The helmet of a toy knight robot has a blue, wing-like fin over its right ear, which hides the joint between the head's front and back. Distances outward are from the head's upright axis, heights from the floor. The head is a round shell of 22 mm radius and 1.6 mm wall, split into front and back halves. A 6 mm square hole lies across that split at a height of 285 mm. A cheek guard passes the ear, so the fin's inner rim must stay at least 24.3 mm out. Children lift the toy by its head, and it can land on an ear when dropped, so the fin must neither turn nor snap off, and nothing on it may be sharp. One per toy, 60,000 a year.

I use the square hole in full: a square peg cannot turn, and because the hole lies across the split, the cemented peg also locks the two head halves together at the side.

The peg is 5.9 mm square and ends 19.5 mm from the axis, just through the shell. A core hole 3.2 mm square runs up it, so its walls are about 1.4 mm and the face outside does not sink.

The fin is moulded in blue ABS, with no paint to rub off where hands hold it. It is about 40 mm high, starts 24.3 mm out to clear the cheek guard, and is hollowed from behind to walls near 1.6 mm, or some 2.2 mm in the boss's shoulder. This round boss over the peg stands out to 30.8 mm and carries a knock straight into the peg and the ribs beside it. A raised facet above gives the fin relief. With a level hollow it would be 3.1 mm thick there and show a sink mark, so behind the facet the hollow goes 1.5 mm deeper.

A plain peg would not withstand a fall on the ear. The fin stands 2.3 mm clear of the shell, so only cement would hold it against a knock: 4 × 5.9 × 1.6 = 38 mm², or some 380 N at 10 MPa. The 490 g toy brings 4.8 J from a height of 1 m; stopped within 3 mm, that is 1600 N, which would drive the peg into the head. So four ribs, 1.5 mm thick, run from the boss to the shell and rest on it, with 0.05 mm left for cement. Two follow the peg's front and rear walls and reach 3.2 mm past the hole, above and below; the other two, 7.1 mm long, lie across their ends. Their 4 × 3.2 × 1.5 + 2 × 7.1 × 1.5 = 40.5 mm² bear 1620 N at 40 MPa, besides what the cement holds. They stop 2.9 mm ahead of the split, as the cheek guard begins at 3.1 mm. A round collar cut off there would bear nearly 3 mm behind the knock, and tip; the ribs lie evenly about it. Whether the head's 1.6 mm shell takes the same load under them, only drop tests of the whole toy can show.

The outline's corners are rounded, and its outer edge is bevelled. Fingers reach the inner rim behind the fin, and if it were square, the mould would part right on its edge, where flash would make it sharp. So both its edges are rounded off by 0.5 mm, in two flats each, and the mould parts 0.5 mm farther out, on the fin's side. The mould must close there without flash, and any that comes as it wears must be trimmed off.

CAD program (CadQuery, mm):

```python
"""Right ear fin."""

import math
import cadquery as cq

WALL = 1.6
DRAFT = 1
FIN_X, EAR_Z = 24.3, 285
FIN = [(-15, 311.5, 0.6), (-9, 312, 0.6), (-4.5, 306.5, 1), (6, 308.5, 1.5), (9.5, 296, 4), (10, 280, 6), (3, 271.5, 1.5), (-3, 271.5, 1), (-9, 284, 10)]
FACET = [(0.5, 291, 1), (7, 291, 1), (5, 307, 1), (0.5, 306, 1)]
HEAD = [(0, 271), (21.05, 271), (22.05, 284, 40), (22.05, 300), (0, 300)]  # radius, height, blend of the shell, and 0.05 for cement
BOTH = (1, -1)
SEAM = 37  # degrees: revolved faces start away from the partings


def tan(degrees):
    return math.tan(math.radians(degrees))


def rect(u0, u1, v0, v1, r=0):
    return [(u0, v0, r), (u1, v0, r), (u1, v1, r), (u0, v1, r)]


def outline(workplane, points, inset=0.0):
    """A closed wire through corners (u, v, radius), drawn in by inset."""
    def around(items):
        return list(zip(items[-1:] + items[:-1], items, items[1:] + items[:1]))

    given = [cq.Vector(p[0], p[1], 0) for p in points]
    hand = math.copysign(1, sum(a.cross(b).z for a, b, _ in around(given)))
    ways = [((b - a).normalized(), (c - b).normalized()) for a, b, c in around(given)]
    corners = [b + cq.Vector(0, 0, hand).cross(u + v) * (inset / (1 + u.dot(v))) for b, (u, v) in zip(given, ways)]
    stops = []
    for (a, b, c), (u, v), point in zip(around(corners), ways, points):
        turn = math.atan2(u.cross(v).z, u.dot(v))
        if len(point) > 2 and point[2]:
            r = max(point[2] - inset * hand * math.copysign(1, turn), 0.2)
            run = min(r * math.tan(abs(turn) / 2), 0.49 * (b - a).Length, 0.49 * (c - b).Length)
            stops.append((b - u * run, b + (v - u).normalized() * (run * math.tan(abs(turn) / 4)), b + v * run))
        else:
            stops.append((b,))
    wire = workplane.moveTo(stops[0][0].x, stops[0][0].y)
    for i, stop in enumerate(stops):
        if i:
            wire = wire.lineTo(stop[0].x, stop[0].y)
        if len(stop) > 1:
            wire = wire.threePointArc((stop[1].x, stop[1].y), (stop[2].x, stop[2].y))
    return wire.close()


def loft(sections):
    """A ruled loft through sections (height, points, inset), seen from the side."""
    wires = [outline(cq.Workplane("YZ", origin=(h, 0, 0)), points, inset).val() for h, points, inset in sections]
    return cq.Workplane(obj=cq.Solid.makeLoft(wires, True))


def prism(points, h0, h1, draft=DRAFT, inset=0.0):
    """An outline extruded from height h0, where it has its size, to h1, with draft."""
    return terrace(points, [(h0, inset), (h1, inset + abs(h1 - h0) * tan(draft))])


def terrace(points, levels):
    """An outline lofted through levels (height, inset)."""
    return loft([(h, points, inset) for h, inset in levels])


def mound(points, h0, h1, h2, top=0.4):
    """A facet of relief: drafted from h0 to its shoulder at h1, and bevelled to a smaller top at h2."""
    u, v = (sum(p[k] for p in points) / len(points) for k in (0, 1))

    def shrunk(f):
        return [(u + (p[0] - u) * f, v + (p[1] - v) * f, *(r * f for r in p[2:])) for p in points]

    return loft([(h, shrunk(f), 0) for h, f in ((h0, 1), (h1, 0.94), (h2, top))])


def turned(plane, profile):
    """A profile (radius, height, blend) revolved about the plane's y axis."""
    solid = outline(cq.Workplane(plane), profile).revolve(360, (0, 0, 0), (0, 1, 0))
    return solid.rotate(plane.origin.toTuple(), (plane.origin + plane.yDir).toTuple(), SEAM)


def make_left_ear_fin():
    ear = cq.Plane(origin=(0, 0.5, EAR_Z), xDir=(0, 1, 0), normal=(0, 0, -1))  # radius along y, height along x

    # The inner rim is rounded off in two flats, here and in the hollow
    fin = (
        terrace(FIN, [(FIN_X, 0.5), (FIN_X + 0.15, 0.15), (FIN_X + 0.5, 0), (FIN_X + 3, 0.15), (FIN_X + 3.9, 0.9)])
        .union(turned(ear, [(0, FIN_X + 1), (8.6, FIN_X + 1), (8.2, FIN_X + 4.6), (6, FIN_X + 6.2, 1), (0, FIN_X + 6.5)]))
        .union(mound(FACET, FIN_X + 1, FIN_X + 4.5, FIN_X + 5.3, 0.7))
    )
    # Cored out from inside, deeper behind the facet and round a square peg
    fin = (
        fin.cut(terrace(FIN, [(FIN_X - 0.15, WALL - 0.85), (FIN_X + 0.15, WALL - 0.15), (FIN_X + 0.5, WALL), (FIN_X + 2.2, WALL + 0.03)]))
        .cut(prism(FACET, FIN_X + 2, FIN_X + 3.7, inset=WALL))
        .cut(turned(ear, [(0, FIN_X + 2), (5.5 + 2.5 * tan(30), FIN_X + 2), (5.5, FIN_X + 4.5), (0, FIN_X + 4.5)]))
    )
    fin = fin.union(prism(rect(-2.95, 2.95, EAR_Z - 2.95, EAR_Z + 2.95, 0.4), 19.5, FIN_X + 5, -0.5))
    # Ribs that rest on the head: two along the peg's front and rear walls, and two across their ends
    head = turned(cq.Plane.named("XZ"), HEAD)
    ribs = [prism(rect(s * 1.35, s * 2.85, EAR_Z - 6.8, EAR_Z + 6.8), 20, FIN_X + 4.7, -0.5) for s in BOTH]
    ribs += [prism(rect(-2.9, 4.2, EAR_Z + s * 6.2, EAR_Z + s * 7.7), 20, FIN_X + 3.8, -0.5) for s in BOTH]
    for rib in ribs:
        fin = fin.union(rib.cut(head))
    return fin.cut(prism(rect(-1.6, 1.6, EAR_Z - 1.6, EAR_Z + 1.6, 0.4), 19, FIN_X + 4.5))


result = make_left_ear_fin().mirror("YZ")
```
